Design the upright pivot on which a robot vacuum cleaner's front caster swivels freely. Measured up from the floor, the caster's plastic fork has its top face at 20.8 mm, with a blind hole 3.98 mm across down to 16.2 mm; the pivot is fixed in it and turns with it. The plastic chassis above has a recess 6.8 mm across up to 22.6 mm, then a bore that narrows from 4.4 mm to 4.1 mm at 39 mm. There it ends in a lip, 1.6 mm thick, with a 2.8 mm hole. The pivot carries up to 10 N upward, and a sill can push the fork sideways with 25 N at 3 mm height. It must stay in when the robot is lifted. Floors may be damp; 100,000 are needed yearly.

The sideways push governs the diameter: 25 N acts 20 mm below the bore's mouth, and 500 N mm on a 4 mm steel shank is 80 MPa, which mild steel carries easily. Cold heading forms such a stepped pin with little waste, and zinc plating guards it from damp.

The foot is knurled and pressed 4.4 mm into the fork. A 6 mm collar stops it at the fork's face; it ends at 22 mm and doesn't touch the chassis.

The load goes up to the shoulder at 39 mm, where the shank steps down to a 2.5 mm neck. The shoulder rubs at a radius of only about 1.6 mm, so the caster swivels more easily than it would on the collar. The neck passes through the lip, and a groove, 1.9 mm across and 0.55 mm wide, takes a standard retaining clip with 0.2 mm of play above the lip. Turning the groove is the one cut needed.

The model, in FreeCAD:

```python
"""Caster stem."""

import FreeCAD as App
import Part
from FreeCAD import Vector

RIB = 1.6
PLAY = 0.2  # of the clip above the chassis's lip
FORK_Z = (3, 20.8)
STEM_D, STEM_Z, STEM_COLLAR, STEM_NECK = 4, (16.4, 39, 42.6), (6, 1.2), 2.5  # steel stem: foot, the shoulder that bears the load, and tip
CLIP = (4.5, 1.9, 0.5)
CLIP_GROOVE = 0.55
CLIP_Z = STEM_Z[1] + RIB + PLAY


def turned(points):
    """A profile of (radius, z), revolved about z."""
    wire = Part.makePolygon([Vector(r, 0, z) for r, z in points + points[:1]])
    return Part.Face(wire).revolve(Vector(0, 0, 0), Vector(0, 0, 1), 360)


def tube(outside, inside, z0, z1):
    base = Vector(0, 0, z0)
    return Part.makeCylinder(outside / 2, z1 - z0, base).cut(Part.makeCylinder(inside / 2, z1 - z0, base))


def stem_profile():
    """From the foot, which is knurled, over the collar and the shank to the neck."""
    (foot, shoulder, tip), r, neck, edge = STEM_Z, STEM_D / 2, STEM_NECK / 2, 0.3
    collar, under, over = STEM_COLLAR[0] / 2, FORK_Z[1], FORK_Z[1] + STEM_COLLAR[1]
    return [(0, foot), (r - edge, foot), (r, foot + edge), (r, under), (collar - edge, under), (collar, under + edge), (collar, over - edge), (collar - edge, over), (r, over),
            (r, shoulder - 0.2), (r - 0.2, shoulder), (neck, shoulder), (neck, tip - edge), (neck - edge, tip), (0, tip)]


stem = turned(stem_profile())
stem = stem.cut(tube(STEM_D, CLIP[1], CLIP_Z, CLIP_Z + CLIP_GROOVE))

result = stem
Part.show(result)
```
